Two rear corner posts per trailer, twenty a year, carry its marking gear and rear panel. Heights are from the ground. An M8 bolt at 265 mm runs sideways through the post into the chassis. M6 screws at 640 and 820 mm, also sideways, hold the panel, and M6 screws at 250 and 535 mm, running fore and aft, hold a 45 mm wide guide on the rear face. A 50 mm square rail joins the front face, with its top at 895 mm. All the screws lie on the post's centrelines and run in steel sleeves, 14 mm outside for M8 and 10 mm for M6. Somebody may step on the marking gear, putting 600 N on one post 65 mm behind its rear face. It stands in rain and paint.

600 N at 65 + 25 mm from the post's middle is 54 N m. In 50 × 50 × 1.5 mm box section, at the holes for the guide's screws, that makes about 15 MPa, so the thin wall is enough. What it can't take is a tightened bolt, and the sleeves deal with that.

I saw S235 tube to 657 mm, from 238 mm above the ground to the rail's top. The holes are 14.25 and 10.25 mm, a quarter of a millimetre over the sleeves, which are welded in and dressed flush. The two lowest sleeves cross at right angles, 15 mm apart in height, and clear each other by 3 mm.

Every hole goes through both walls on a centreline, so one part serves left and right. The post is powder-coated after welding.

CAD program (OpenSCAD, mm):

```openscad
// Post. z = 0 is its foot, 238 mm above the ground; x is to the right and y forward, from its middle.

$fn = 96;

TYRE_D = 430;
AXLE_Z = TYRE_D / 2;
TUBE = 50;
TUBE_R = 4;
SIDE_FRAME_WALL = 1.5;
SLEEVE_HOLE_6 = 10 + 0.25;  // for the sleeve of an M6 bolt
SLEEVE_HOLE_8 = 14 + 0.25;  // for the sleeve of an M8 bolt
FRAME_Z = AXLE_Z + TUBE;
POST_FOOT = 238;
POST_TOP = 895;
PLATE_SCREWS_Z = [640, 820];
PROFILE_SCREWS_Z = [250, 535];

RIGHT = [0, 90, 0];
AHEAD = [-90, 0, 0];

module rounded_square(size, r) {
    offset(r = r) square(size - 2 * r, center = true);
}

// A length of steel box section along z.
module section(length, wall) {
    linear_extrude(height = length)
        difference() {
            rounded_square(TUBE, TUBE_R);
            rounded_square(TUBE - 2 * wall, TUBE_R - wall);
        }
}

// Cuts through both walls at height z.
module bore(z, direction, d) {
    translate([0, 0, z])
        rotate(direction)
            cylinder(d = d, h = 2 * TUBE, center = true);
}

difference() {
    section(POST_TOP - POST_FOOT, SIDE_FRAME_WALL);

    bore(FRAME_Z - POST_FOOT, RIGHT, SLEEVE_HOLE_8);
    for (z = PLATE_SCREWS_Z) bore(z - POST_FOOT, RIGHT, SLEEVE_HOLE_6);
    for (z = PROFILE_SCREWS_Z) bore(z - POST_FOOT, AHEAD, SLEEVE_HOLE_6);
}
```
